The operator turns this knob with oily fingers to press a tailstock's centre into the work with 800 N, which takes about 1.9 N m. It sits on a steel spigot, 9.96 mm across and 16 mm long, and its front end must bear and turn on the flat face of a steel yoke around a 12 mm hole with a 0.5 mm chamfer; as the screw draws forward, the whole thrust passes from the spigot through the knob into that face. We need 300 a year, and they stand in chips and cutting fluid.

At 1.9 N m a smooth round knob would slip in an oily hand, so this one is a six-lobed star 54 mm across. The force at its rim is about 70 N.

I turn it from cast-iron bar and mill the flutes. That avoids a pattern for a small part, and iron runs well on the steel yoke. The flutes have a 16 mm radius and are 4.5 mm deep, with rounded edges for the hand.

An 18 mm hub holds the star 18 mm behind the yoke, which leaves room for fingers. Its chamfered foot bears on a ring from 13 to 16.4 mm across, about 78 mm², so 800 N gives 10 N/mm².

The thrust tries to pull the spigot out of the knob, so a 4 mm cross pin 7 mm from the foot carries it, at 32 N/mm² in double shear. The 10 mm bore is blind and 19 mm deep, which keeps the crowned end closed.

The model, in CadQuery:

```python
"""Feed knob."""

from math import asin, cos, radians, sin, tan
import cadquery as cq

EDGE = 0.5
PIN = 4
KNOB_BLEND = 2.5
FEED_KNOB = dict(d=54, h=15, crown=3, hub=18, hub_l=18, step=1, lobes=6, flute=16, deep=4.5, bore=10, bore_l=19, pin=PIN, pin_at=7, pin_turn=-38)


def turned(profile):
    """A solid of revolution from (radius, z), listed along z."""
    points = [(0, profile[0][1]), *profile, (0, profile[-1][1])]
    return cq.Workplane("XZ").polyline(points).close().revolve(360, (0, 0, 0), (0, 1, 0))


def drilled(d, depth):
    """The room of a drilled hole with its point."""
    r = d / 2
    return turned([(r, 0), (r, depth), (0.05, depth + (r - 0.05) * tan(radians(20)))])


def star(d, lobes, flute, deep, pin_turn, height):
    flutes = (
        cq.Workplane("XY")
        .polarArray(d / 2 - deep + flute, 180 / lobes - pin_turn, 360, lobes)
        .circle(flute)
        .extrude(height)
    )
    return cq.Workplane("XY").circle(d / 2).extrude(height).cut(flutes).edges("|Z").fillet(KNOB_BLEND)


def knob_hub(hub, hub_l, step):
    """Profile of a knob's hub, from its chamfered foot to where it blends into the star."""
    r, root = hub / 2, hub_l - KNOB_BLEND - EDGE
    return [(r - 0.8, 0), (r, 0.8)] + ([(r, root), (r + step, root)] if step else [])


def star_knob(d, h, crown, hub, hub_l, step, lobes, flute, deep, bore, bore_l, pin, pin_at, pin_turn):
    rim = d / 2 + EDGE
    top = hub_l + h + crown
    neck = hub / 2 + step
    crown_r = (rim**2 + crown**2) / (2 * crown)
    half_angle = asin(rim / crown_r) / 2
    knob = (
        cq.Workplane("XZ")
        .polyline([(0, top), (0, bore / 2 + EDGE), (bore / 2 + EDGE, 0), *knob_hub(hub, hub_l, step)])
        .lineTo(neck, hub_l - KNOB_BLEND)
        .tangentArcPoint((neck + KNOB_BLEND, hub_l), relative=False)
        .lineTo(rim - 1.5, hub_l)
        .lineTo(rim, hub_l + 1.5)
        .lineTo(rim, hub_l + h)
        .threePointArc((crown_r * sin(half_angle), top - crown_r * (1 - cos(half_angle))), (0, top))
        .close()
        .revolve(360, (0, 0, 0), (0, 1, 0))
    )
    pin_hole = cq.Workplane("YZ").center(0, pin_at).circle(pin / 2).extrude(hub, both=True)
    return (
        knob.intersect(star(d, lobes, flute, deep, pin_turn, top + 1))
        .cut(drilled(bore, bore_l))
        .cut(pin_hole)
    )


result = star_knob(**FEED_KNOB)
```
